A robot's harness enters the elbow casting through a window. A plate has to close the window and carry three bought fittings. Sizes are in mm from the window's middle.

- Window 84 wide and 38 high, in a machined pad of 132 x 76.
- M5 threads in the pad at x ±49, y ±24. A foam gasket lies between plate and pad.
- Cable entry: M32 thread, body 36 x 38 outside, ring nut 36 in diameter inside. It takes the pull of a moving 28 mm bundle.
- Air coupling: M16, flange 22 outside, nut 20 inside.
- Signal socket: M20, flange 26 outside, nut 24 inside.
- All nuts must pass into the window and be free to turn home.
- IP67, coolant.
- 1,200 plates a year, on a part of the robot where weight counts.

Fitting three nuts into an 84 x 38 mm window decides this plate. The large entry goes to the left, at x −23 on the middle line, where its 36 mm nut clears the window by 1 mm. The two small fittings are staggered beside it, at (7, −7) and (29, 6). Side by side on one line, all three would have only 4 mm to share among four gaps; staggered, the nuts keep more than 2 mm between them and the bodies outside about 1 mm.

The plate is flat, so it is laser cut and painted. It is 5052 aluminium for weight and corrosion, and 4.76 mm thick, to stay flat on its gasket while the bundle pulls at one end. The narrowest web between holes is 6.5 mm.

At 112 x 62 mm it overlaps the window by 14 mm at the ends and 12 mm above and below, which is the gasket's land. Corners have a 7 mm radius. Fitting holes are 0.3 mm over their threads, screw holes 5.5 mm.

CAD program (build123d, mm):

```python
"""Entry plate."""

import math
from build123d import *

Z = Vector(0, 0, 1)
CUT = Mode.SUBTRACT
CLEARANCE = {3: 3.4, 4: 4.5, 5: 5.5, 6: 6.6, 8: 9, 10: 11, 12: 13.5, 16: 18.5}


def mirrored(half):
    """A symmetric outline from its corners on the side of positive y, front to back."""
    return [*half, *((x, -y, r) for x, y, r in half[::-1] if y)]


def shifted(corners, inset):
    """The corners of an outline that lies further in by inset."""
    way = math.copysign(1, sum(a[0] * b[1] - b[0] * a[1] for a, b in zip(corners, [*corners[1:], corners[0]])))
    out = []
    for before, here, after in zip([corners[-1], *corners], corners, [*corners[1:], corners[0]]):
        p = Vector(*here[:2])
        u, v = (p - Vector(*before[:2])).normalized(), (Vector(*after[:2]) - p).normalized()
        p += Z.cross(u + v) * (way * inset / (1 + u.dot(v)))
        r = here[2] if len(here) > 2 else 0
        out.append((p.X, p.Y, r and max(r - inset * math.copysign(1, way * u.cross(v).Z), 1)))
    return out


PANEL_PLAY = 0.3
ENTRY_PAD, ENTRY_PLATE, ENTRY_WINDOW = (mirrored([(w, h, r), (-w, h, r)]) for w, h, r in ((66, 38, 6), (56, 31, 7), (42, 19, 8)))
ENTRY_SHEET, ENTRY_SCREWS, ENTRY_SOCKETS = 4.76, [(x, y) for x in (-49, 49) for y in (-24, 24)], [(-23, 0, 32), (7, -7, 16), (29, 6, 20)]


def arcs(corners):
    """Start, middle and end of the round at each corner; a round that would not fit between its neighbours is made smaller."""
    out = []
    for before, here, after in zip([corners[-1], *corners], corners, [*corners[1:], corners[0]]):
        p = Vector(*here[:2])
        u, v = Vector(*before[:2]) - p, Vector(*after[:2]) - p
        half = math.radians(u.get_angle(v)) / 2
        share = [0.48 if len(q) > 2 and q[2] else 0.9 for q in (before, after)]
        reach = min((here[2] if len(here) > 2 else 0) / math.tan(half), share[0] * u.length, share[1] * v.length)
        u, v = u.normalized(), v.normalized()
        out.append((p + u * reach, p + (u + v).normalized() * (reach * math.tan(half) * (1 / math.sin(half) - 1)), p + v * reach) if reach > 1e-4 else (p, p, p))
    return out


def outline(corners, place=Location(), z=0, inset=0):
    """A face within corners (x, y, radius), at height z of a frame."""
    rounds, edges = arcs(shifted(corners, inset) if inset else corners), []
    for (a, middle, b), after in zip(rounds, [*rounds[1:], rounds[0]]):
        edges += [Edge.make_three_point_arc(a, middle, b)] if (a - b).length else []
        edges.append(Edge.make_line(b, after[0]))
    return Face(Wire(edges)).moved(place * Pos(0, 0, z))


def block(corners, low, high, place=Location(), mode=Mode.ADD):
    extrude(outline(corners, place, low), high - low, Plane(place).z_dir, mode=mode)


def punch(points, d, thickness):
    with BuildSketch() as holes:
        with Locations(*points):
            Circle(d / 2)
    extrude(holes.sketch, thickness, mode=CUT)


with BuildPart() as plate:
    block(ENTRY_PLATE, 0, ENTRY_SHEET)
    punch(ENTRY_SCREWS, CLEARANCE[5], ENTRY_SHEET)
    for x, y, d in ENTRY_SOCKETS:
        punch([(x, y)], d + PANEL_PLAY, ENTRY_SHEET)

result = plate.part
```
